Design the driven wheel of a small maze robot, 600 a year, which sits straight on a motor shaft and carries 4.2 N and at most 0.17 N m. The datum is the outer face of the motor's front bearing, whose inner ring is 5 x 8 mm and turns with the shaft. From there the 5 mm shaft stands out 15.5 mm, with a flat 2 mm from its axis between 3.5 and 14 mm; a 10 mm bore surrounds it up to 1.5 mm, and screw heads reach out to 4.3 mm at a radius of 19 to 25 mm. A rubber tyre 7 mm wide, for a 44 mm seat, must run with its middle at 10.95 mm. It is fitted after the wheel is fastened, yet the wheel must come off later with the tyre in place.

The tyre's position depends on how far the wheel goes on, so the wheel needs a positive stop. A boss, 7 mm across and 6.95 mm long, passes through the 10 mm bore and meets only the bearing's inner ring. It also keeps the web 2.65 mm from the screw heads.

The wheel is turned from aluminium 6061-T6. Rim and 5 H7 bore are cut in one chucking, so the tread runs true.

A lip, 45 mm across and 0.5 mm wide, stops the tyre at the right place. The web is only 1.5 mm thick, with four 11.5 mm holes to save weight.

An M3 set screw in the 10 mm hub bears on the shaft's flat. A 4 mm hole through the rim lets drill, tap and key reach it, and shows where the screw points. The tyre later covers this hole, but the dish is 7 mm deep and open between hub and rim, so an angled key still gets in.

The model, in CadQuery:

```python
"""Wheel. Its axis is z, the web's inner face z = 0; the set screw lies along x, and the rim's key hole marks it.

The boss stops on the inner ring of the motor's front bearing, which turns with it, and so sets the track."""

import cadquery as cq

TYRE_W = 7
TRACK = 92.5
RIM_D, RIM_BORE, WHEEL_W, WEB_T, WEB_FILLET, RIM_CHAMFER = 44, 40.5, 8.5, 1.5, 1, 0.3
LIP_D, LIP_W, BOSS_D, BOSS_FILLET = 45, 0.5, 7, 0.5  # the tyre's shoulder, and the hub's stop
WHEEL_X = (TRACK - TYRE_W) / 2 - LIP_W
HUB_D, HUB_CHAMFER, BORE_CHAMFER = 10, 1, 0.3
WEB_HOLE_R, WEB_HOLE_D, WEB_SMALL_D, WEB_HOLES = 12, 11.5, 2, 4
SET_SCREW_D = 3
SET_SCREW_AT = 4.7
KEY_HOLE_D = 4
SHAFT_D = 5
BEARING_W = 5
FRONT_BEARING_Z = -4.5
SHEET_T = 1.2
SIDE_X = 36
MOTOR_X = SIDE_X - SHEET_T
BOSS_L = WHEEL_X - (MOTOR_X + FRONT_BEARING_Z + BEARING_W)


def corner(x, y):
    return cq.selectors.NearestToPointSelector((x, y, 0))


outline = [
    (SHAFT_D / 2 + BORE_CHAMFER, -BOSS_L),
    (BOSS_D / 2, -BOSS_L),
    (BOSS_D / 2, 0),
    (LIP_D / 2, 0),
    (LIP_D / 2, LIP_W),
    (RIM_D / 2, LIP_W),
    (RIM_D / 2, WHEEL_W - RIM_CHAMFER),
    (RIM_D / 2 - RIM_CHAMFER, WHEEL_W),
    (RIM_BORE / 2 + RIM_CHAMFER, WHEEL_W),
    (RIM_BORE / 2, WHEEL_W - RIM_CHAMFER),
    (RIM_BORE / 2, WEB_T),
    (HUB_D / 2, WEB_T),
    (HUB_D / 2, WHEEL_W - HUB_CHAMFER),
    (HUB_D / 2 - HUB_CHAMFER, WHEEL_W),
    (SHAFT_D / 2 + BORE_CHAMFER, WHEEL_W),
    (SHAFT_D / 2, WHEEL_W - BORE_CHAMFER),  # bore 5 H7, for the NEMA 17 shaft
    (SHAFT_D / 2, -BOSS_L + BORE_CHAMFER),
]
section = (
    cq.Sketch()
    .polygon(outline + outline[:1])
    .vertices(corner(RIM_BORE / 2, WEB_T) + corner(HUB_D / 2, WEB_T))
    .fillet(WEB_FILLET)
    .reset()
    .vertices(corner(BOSS_D / 2, 0))
    .fillet(BOSS_FILLET)
    .reset()
)
wheel = cq.Workplane("XZ").placeSketch(section).revolve(360, (0, 0, 0), (0, 1, 0))

web_holes = (
    cq.Workplane("XY")
    .polarArray(WEB_HOLE_R, 0, 360, WEB_HOLES)
    .circle(WEB_HOLE_D / 2)
    .extrude(WEB_T)
)
small_holes = (
    cq.Workplane("XY")
    .polarArray(WEB_HOLE_R, 180 / WEB_HOLES, 360, WEB_HOLES)
    .circle(WEB_SMALL_D / 2)
    .extrude(WEB_T)
)
set_screw = cq.Workplane("YZ", origin=(0, 0, SET_SCREW_AT)).circle(SET_SCREW_D / 2).extrude(HUB_D)
# way for drill, tap and driver; later an angled key fits inside the dish
key_hole = (
    cq.Workplane("YZ", origin=(RIM_BORE / 2 - 1, 0, SET_SCREW_AT))
    .circle(KEY_HOLE_D / 2)
    .extrude(RIM_D / 2)
)

result = wheel.cut(web_holes).cut(small_holes).cut(set_screw).cut(key_hole)
```
